An optical block and two cameras ride on a lunar arm's forearm, and this plate holds them in line. Measure x along the forearm from the first saddle's middle, and y from the tube's axis.

- Saddles: at x = 0 and 148 mm. Each has four M3 threads, at 5 mm to either side in x, and at y = 4.5 and 13 mm.
- Optical block: 600 g, 152 x 70 mm, lying flat on the plate over the first saddle. Its middle is at x = -41, y = 8, and its line of sight is turned 17 degrees toward negative y. Four M3 feet on 162 x 56 mm.
- Cameras: 40 g each, 24 mm square, 101 mm ahead of the block's middle and 30 mm to either side of its line of sight. Two M2.5 screws each, 16 mm apart across that line, from below.
- Launch vibration of 0.04 g²/Hz; low mass.
- Two a year.

One flat plate for all three instruments keeps their lines of sight at one slope without adjustment. Sideways it doesn't: in 2.9 mm holes 16 mm apart, a camera's M2.5 screws let it turn by 1.4 degrees either way. So a straightedge is held across both cameras' backs while their screws are tightened. That leaves the pair up to 0.3 degrees off the plate. The block's M3 screws, in 3.4 mm holes 171 mm apart from corner to corner, let it turn by 0.13 degrees either way. So cameras and block can differ by up to 0.4 degrees, to be measured and allowed for in the pictures. Cut from 4 mm 6061-T6 by laser, it can have any outline at no tooling cost. The holes are then drilled, tapped and countersunk.

The outline follows the loads. A body as wide as the optical block flares at the front to take one camera. A 19 mm tail leaves at 17 degrees, runs along the forearm to the second saddle, and carries the other camera on its way. The long base between the saddles resists the instruments' rocking.

The block covers the first saddle, so the eight M3 screws are countersunk, and their heads lie flush. The block's feet screw into threads in the plate; the cameras' screws pass through it from below.

Four windows with 5 mm corners lighten the plate. The one beside the first saddle is shorter, to leave metal round the saddle's screws. Gold anodising finishes it.

The part in build123d (millimetres):

```python
"""Instrument plate, drawn about the optical block's middle: x along its line of sight, z = 0 on the saddles.

SADDLES_AT and OPTICS_AT run along the forearm from the elbow's axis, 89 mm behind the first saddle's middle.
"""

from functools import cache
from build123d import *

CLEAR = {2: 2.4, 2.5: 2.9, 3: 3.4, 4: 4.5, 5: 5.5}
SUNK_HEAD = 2.24  # ISO 10642, in diameters
CLAMP_END = 25.5
SADDLES_AT = (89, 237)
SADDLE_HOLES = (10, 8.5)
SADDLE_HOLES_AT = 8.75
OPTICS_AT, OPTICS_TILT, OPTICS = (48, 8), -17, (152, 70, 58)
OPTICS_FEET = (162, 56)
PLATE_THICK, PLATE_RIB, PLATE_FLARE, PLATE_TAIL, PLATE_TAIL_START = 4, 10, (30, 70), 19, 190
PLATE_WINDOWS = ((-74, -30, -27, 27), (-22, 24, -27, 27), (32, 74, -27, 1), (88, 105, -14, 14))  # x from, to; y from, to
CAMERA = (24, 24, 24)
CAMERA_AT = 101
CAMERA_BASE = 60
CAMERA_HOLES = 16
DOWN = (Align.CENTER, Align.CENTER, Align.MAX)


def grid_of(pitches, centre=(0, 0)):
    return [(centre[0] + i * pitches[0] / 2, centre[1] + j * pitches[1] / 2) for i, j in ((1, 1), (-1, 1), (-1, -1), (1, -1))]


def flat_point(place, *point):
    return tuple((place * Pos(*point)).position)[:2]


@cache
def bored(d, depth, lead_in=0):
    """The room of a plain hole that goes down from z = 0."""
    with BuildPart() as room:
        Cylinder(d / 2, depth, align=DOWN)
        if lead_in:
            Cone(d / 2, d / 2 + lead_in, lead_in, align=DOWN)
    return room.part


OPTICS_PLACE = Location((*OPTICS_AT, CLAMP_END), (0, 0, OPTICS_TILT))
PLATE_SCREWS = [flat_point(OPTICS_PLACE.inverse(), *p, 0) for at in SADDLES_AT for p in grid_of(SADDLE_HOLES, (at, SADDLE_HOLES_AT))]
CAMERAS = [(CAMERA_AT, side * CAMERA_BASE / 2) for side in (1, -1)]
CAMERA_SCREWS = [(x, y + side * CAMERA_HOLES / 2) for x, y in CAMERAS for side in (1, -1)]

back, front, side, wide = -OPTICS_FEET[0] / 2 - PLATE_RIB / 2, CAMERA_AT + CAMERA[0] / 2, OPTICS[1] / 2, CAMERA_BASE / 2 + CAMERA[1] / 2
tail_end = SADDLES_AT[1] + PLATE_RIB
tail = [flat_point(OPTICS_PLACE.inverse(), x, SADDLE_HOLES_AT + k * PLATE_TAIL / 2, 0) for x, k in ((PLATE_TAIL_START, -1), (tail_end, -1), (tail_end, 1), (SADDLES_AT[0] + 3 * PLATE_RIB, 1))]
with BuildPart() as plate:
    with BuildSketch() as outline:
        Polygon((back, -side), (PLATE_FLARE[0], -side), (PLATE_FLARE[1], -wide), (front, -wide), (front, side / 2), *tail, (back, side), align=None)
        fillet(outline.vertices(), PLATE_RIB / 3)
        for x0, x1, y0, y1 in PLATE_WINDOWS:
            with Locations((x0, y0)):
                RectangleRounded(x1 - x0, y1 - y0, PLATE_RIB / 2, align=Align.MIN, mode=Mode.SUBTRACT)
        for d, points in ((3, grid_of(OPTICS_FEET)), (CLEAR[2.5], CAMERA_SCREWS)):
            with Locations(points):
                Circle(d / 2, mode=Mode.SUBTRACT)
    extrude(amount=PLATE_THICK)
    with Locations([(*p, PLATE_THICK) for p in PLATE_SCREWS]):
        add(bored(CLEAR[3], PLATE_THICK, (3 * SUNK_HEAD - CLEAR[3]) / 2), mode=Mode.SUBTRACT)

result = plate.part
```
